- Carries charging current from a dock to a metal pad under a robot vacuum that drives over it.
- Datum: the fixing screw's axis, on the top face of the dock's plastic base.
- Fixing: one M2 screw from below, with a nut on top, 4 mm across flats.
- Pad: its underside is 3.8 mm above the datum face when the robot is docked, and it spans 27 to 51 mm ahead of the screw. The robot arrives from ahead and leaves the same way.
- The dock's front wall crosses about 4 to 7 mm ahead of the screw, with a gap 8.6 mm wide and 0.8 mm high above the base.
- A wire is soldered on behind the screw.
- 0.5 A at 19 V; contact force about 1 N; several dockings a day.
- 120,000 a year.

A single strip can be spring, conductor and solder tag at once. Phosphor bronze does all three, and nickel plating keeps the touching face clean.

The strip is 0.3 mm thick and 8 mm wide, so it passes the gap under the wall. It lies flat until 9 mm ahead of the screw, then, pressed down by the docked robot, rises at 10 degrees to a rounded crest 3.8 mm high, 29 mm from the screw and 2 mm inside the pad's edge. Past the crest it falls at 30 degrees, so the robot slides over it without catching.

Left free, the crest springs up by 1.7 mm. Pressing the 20 mm arm down again takes 1.3 N at most, and the stress at the knee is then 1.3 x 20/0.12 = 217 MPa, low enough for many dockings.

Behind the screw the end is bent up 7 mm, with a 1.5 mm eye for the wire. One progressive die makes the cuts and all three bends.

The part in build123d (millimetres):

```python
"""Dock contact, drawn as the docked robot presses it down. x runs back from the robot's middle and z up from the base's top face: the fixing screw's axis is at x = 174, and ahead is toward -x."""

import math
from build123d import *

BELLY = 8.5
PAD_T = 0.5
TAG_EYE = 1.5
DOCK_FOOT = 4.2
LEAF_W, LEAF_T, LEAF_BEND, LEAF_ROOT, LEAF_SCREW, LEAF_KNEE = 8, 0.3, 0.9, 182, 174, 165  # charging contacts, radii from the robot's middle
LEAF_RISE, LEAF_FALL, LEAF_TIP, LEAF_TAG, LEAF_HOLE = 10, 30, 5.5, 7, 2.3
CUT = Mode.SUBTRACT


def polar(r, bearing, x=0, y=0):
    return x + r * math.cos(math.radians(bearing)), y + r * math.sin(math.radians(bearing))


def pin(at, d, z0, z1):
    """A plain round pin or hole."""
    return Solid.make_cylinder(d / 2, abs(z1 - z0), Plane((*at, min(z0, z1))))


def leaf_line():
    """The middle of a contact's strip, as (radius, height over the base), from its solder tag to its tip."""
    a, b, r = math.radians(LEAF_RISE), math.radians(LEAF_FALL), LEAF_BEND + LEAF_T / 2
    top = BELLY - PAD_T - DOCK_FOOT - LEAF_T / 2 - r + r * math.cos((b - a) / 2) / math.cos((a + b) / 2)
    crest = (LEAF_KNEE - (top - LEAF_T / 2) / math.tan(a), top)
    return [(LEAF_ROOT, LEAF_TAG), (LEAF_ROOT, LEAF_T / 2), (LEAF_KNEE, LEAF_T / 2), crest, polar(LEAF_TIP, 180 + LEAF_FALL, *crest)]


with BuildPart() as leaf:
    with BuildSketch(Plane.XZ):
        with BuildLine():
            FilletPolyline(leaf_line(), radius=LEAF_BEND + LEAF_T / 2)
        trace(line_width=LEAF_T)
    extrude(amount=LEAF_W / 2, both=True)
    add(pin((LEAF_SCREW, 0), LEAF_HOLE, 0, LEAF_T), mode=CUT)
    with Locations(Location((LEAF_ROOT, 0, LEAF_TAG - 2), (0, 90, 0))):
        Cylinder(TAG_EYE / 2, 2, mode=CUT)

result = leaf.part
```
